At the front end of a guide rail, this piece holds the buffer that stops a measuring bridge, and it completes the corner of the machine's base. The guide's end face is 68 mm wide at the top; solid metal for fixing lies 10 to 34 mm right of its middle, 34 to 60 mm and 120 to 155 mm down.

From the middle of the guide's top edge, the buffer's axis is 18 mm left and 78 mm down. The buffer is 16 mm in diameter and 45 mm long, must stand 30 mm out towards the bridge, and pushes forward with 85 N when fully pressed. The base has a seat 155 mm down, and its front face lies 30 mm ahead of the guide's end. The piece should finish flush there and with the guide's sides. It is in plain view. Yearly need: 300.

The flush faces settle the outline: 68 x 155 x 30 mm. At 300 a year I mill it from 6061 plate in two set-ups and anodise it black.

The buffer sits in a 16.5 mm pocket, 15 mm deep. That leaves exactly 30 mm standing out and 15 mm of metal behind it. The buffer is glued to the pocket's floor alone: fully pressed, by 30 mm, it is 15 mm long and lies wholly in the pocket, so its sides must be free to slide.

Two M6 screws go into the guide's solid web, 22 mm right of the middle. The buffer pushes the block off the guide about its right edge, so the screws share 85 x 52 / 12 = 370 N, which is little for M6. One screw sits above the buffer's axis and one below. Their heads lie in counterbores 12 mm deep, below the visible front face, with 18 mm of metal under them. The edges that run front to back are rounded by 3 mm.

The model, in FreeCAD:

```python
"""Front end block."""

import FreeCAD as App
import Part
from FreeCAD import Vector

GUIDE_W = 68
GUIDE_H = 155
PAD_GAP, WALL = 16, 12  # the gap under the guide's head, and the thickness of the bridge's plate that strikes the buffer
CLEARANCE = {3: 3.4, 4: 4.5, 5: 5.5, 6: 6.6, 8: 9, 10: 11}


def drilled(d, depth, way, spots):
    """Holes that start at the spots of a face that looks toward way."""
    return [Part.makeCylinder(d / 2, depth, spot, way * -1) for spot in spots]


def clear(m, depth, way, spots):
    return drilled(CLEARANCE[m], depth, way, spots)


def shifted(spots, way, distance):
    return [spot + way * distance for spot in spots]


END_BLOCK_L = 30
HEAD_H = 56
BLOCK_SCREW_ZS = (-45, -135)
BLOCK_SCREW_X = 22
Y_BUFFER_D, Y_BUFFER_SUNK = 16, 15
KEEPER_Z = -HEAD_H - PAD_GAP  # the top of that plate; the buffer meets the middle of its edge
Y_BUFFER = (-18, KEEPER_Z - WALL / 2)


def end_block_holes(side):
    """side: -1 for the block in front of the guide, 1 for the one behind it; the face on the guide is y = 0."""
    outer, inner = Vector(0, side, 0), Vector(0, -side, 0)
    spots = [Vector(BLOCK_SCREW_X, side * END_BLOCK_L, z) for z in BLOCK_SCREW_ZS]
    return (
        drilled(11, 12, outer, spots)
        + clear(6, END_BLOCK_L - 12, outer, shifted(spots, inner, 12))
        + drilled(Y_BUFFER_D + 0.5, Y_BUFFER_SUNK, inner, [Vector(Y_BUFFER[0], 0, Y_BUFFER[1])])
    )


side = -1

end = Part.makeBox(GUIDE_W, END_BLOCK_L, GUIDE_H, Vector(-GUIDE_W / 2, min(0, side * END_BLOCK_L), -GUIDE_H))
end = end.makeFillet(3, [e for e in end.Edges if e.BoundBox.YLength > END_BLOCK_L / 2])
end = end.cut(end_block_holes(side)).removeSplitter()

result = end
Part.show(result)
```
